Three blades sweep a 180 mm circle at 2,800 rpm under a robotic mower, and this guard rides with them to keep grass off the motor and a level 12 mm test finger off the blades. Heights count from the blades' underside: it screws up against a motor cup at z 24, at four points on a 28 mm radius, where it also clamps a 1.5 mm rubber lip outside a radius of 31.6 mm; below it turn a hub of 32 mm diameter up to z 22 and a 152 mm disc whose bolts reach z 10, and round it the chassis leaves a bore of 203 mm. Its lower edge can meet a stone with 40 N, it works in wet clippings, and 50,000 are needed a year.

Polypropylene suits a guard that meets stones and wet grass. It is moulded as a shallow dish, 2.5 mm thick: flat at z 24 to a radius of 80 mm, then sloping down to a rim at 97 mm. Twelve ribs stiffen the flat and end at z 16.5, which is 6.5 mm above the disc's bolts.

The finger is stopped by 48 teeth that hang from the rim to 5 mm below the blades. At their inner edge, on a 95 mm radius, the gaps are 2π × 95 / 48 − 4 = 8.4 mm at the root and 8.6 mm at the tip. A swung blade's corner passes about 3.5 mm away, so how far the finger's tip enters is to be tested. With 40 N pushing inward at its tip, a tooth of 4 × 6 mm and 8 mm length sees 40 × 8 / 24 = 13 MPa, below the yield of about 30 MPa. Pushed sideways it sees 40 × 8 / 16 = 20 MPa. This sets the thickness: at 3 mm it would see 36 MPa, a fifth over the yield, and a single tooth at the flank could bend and let the finger in. The outer edges lean 21° from upright; whether that lifts the deck over a stone is to be tested.

The part in build123d (millimetres):

```python
"""Blade shield."""

import math
from build123d import *

THIN = 2.5  # covers and small mouldings
RIB = 1.8
FINE_DRAFT = 0.6  # ribs, bores and sliding faces
BIG_SCREW = 3.9  # thread-forming screws of the housing
SMALL_SCREW = 2.9  # of boards and shield
CLEAR = {BIG_SCREW: 4.6, SMALL_SCREW: 3.5, 3: 3.4, 4: 4.5}
CUP_Z = (24, 31, 112)  # foot, floor, top of the lugs
SHIELD_R = (23.5, 80, 97)
COMB = (48, 4, 95, 101, -5)  # finger guard round the blades, with gaps under 10: teeth, thickness, inner and outer radius, lower end
SHIELD_SCREW_R = 28


def tan(degrees):
    return math.tan(math.radians(degrees))


def cos(degrees):
    return math.cos(math.radians(degrees))


def polar(r, degrees, x=0.0, y=0.0):
    return x + r * cos(degrees), y + r * cos(degrees - 90)


def round_about(r, count, start=0.0, x=0.0):
    return [polar(r, start + k * 360 / count, x) for k in range(count)]


def at(places, shape):
    return [shape.moved(Location((p[0], p[1], 0))) for p in places]


def spun(shape, count, start=0.0):
    return [shape.rotate(Axis.Z, start + k * 360 / count) for k in range(count)]


def across(points, y0=-300, y1=300):
    """A side outline (x, z), drawn across the mower."""
    return Solid.extrude(Face(Wire.make_polygon([(x, y0, z) for x, z in points])), (0, y1 - y0, 0))


def turned(points):
    """An outline (r, z), turned about Z."""
    return Solid.revolve(Face(Wire.make_polygon([(r, 0, z) for r, z in points])), 360, Axis.Z)


def rod(d, z0, z1):
    return turned([(0, z0), (d / 2, z0), (d / 2, z1), (0, z1)])


def rib(a, b, root, tip, thick=RIB):
    """A straight rib from a to b (x, y), drafted from its root."""
    way, less = (Vector(b) - Vector(a)).normalized(), abs(tip - root) * tan(FINE_DRAFT)
    side = Vector(-way.Y, way.X)
    return Solid.make_loft([Wire.make_polygon([Vector(*p, z) + way * (end * d) + side * (s * (thick / 2 - d)) for p, end, s in ((a, 1, -1), (b, -1, -1), (b, -1, 1), (a, 1, 1))])
                            for z, d in ((root, 0), (tip, less))], ruled=True)


def shifted(points, offsets):
    """A chain of points, each of its sides moved to the right by its offset."""
    ways = [(Vector(b) - Vector(a)).normalized() for a, b in zip(points, points[1:])]
    moves = [Vector(w.Y, -w.X) * d for w, d in zip(ways, offsets)]
    out = [Vector(points[0]) + moves[0]]
    for p, u, v, m, n, d, e in zip(points[1:], ways, ways[1:], moves, moves[1:], offsets, offsets[1:]):
        turn = u.cross(v).Z
        out.append(Vector(p) + ((m + n) / (1 + u.dot(v)) if d == e or abs(turn) < 0.15 else m + u * ((n - m).cross(v).Z / turn)))
    return [*out, Vector(points[-1]) + moves[-1]]


def lowered(points, wall):
    """A side profile (x, z), nose to tail, moved inward by wall."""
    return [(p.X, p.Y) for p in shifted(points, [wall] * (len(points) - 1))]


def shield_profile(wall=0.0):
    hole, flat, rim = SHIELD_R
    return lowered([(hole, CUP_Z[0]), (flat, CUP_Z[0]), (rim - 0.1, 10), (rim, 3)], wall)


teeth, thick, near, far, end = COMB
inner, (*outer, (rim, foot)) = shield_profile(THIN), shield_profile()
tooth = rib((near, 0), (far, 0), foot, end, thick) & across([(near - 1, foot), (far, foot), (far - 3, end), (near - 1, end)])  # its slope is meant to lift the deck over a stone
with BuildPart() as shield:
    add(turned([*outer, (rim, foot + THIN), (far - 0.1, foot + THIN), (far, foot), (inner[-1][0], foot), *inner[-2::-1]]))
    add(spun(tooth, teeth, 180 / teeth))
    add([rib(polar(38, a), polar(SHIELD_R[1] + 2, a), CUP_Z[0] - 2, CUP_Z[0] - THIN - 5, 1.6) for a in range(0, 360, 30)])
    add(at(round_about(SHIELD_SCREW_R, 4, 45), rod(CLEAR[SMALL_SCREW], CUP_Z[0] - THIN, CUP_Z[0])), mode=Mode.SUBTRACT)

result = shield.part
```
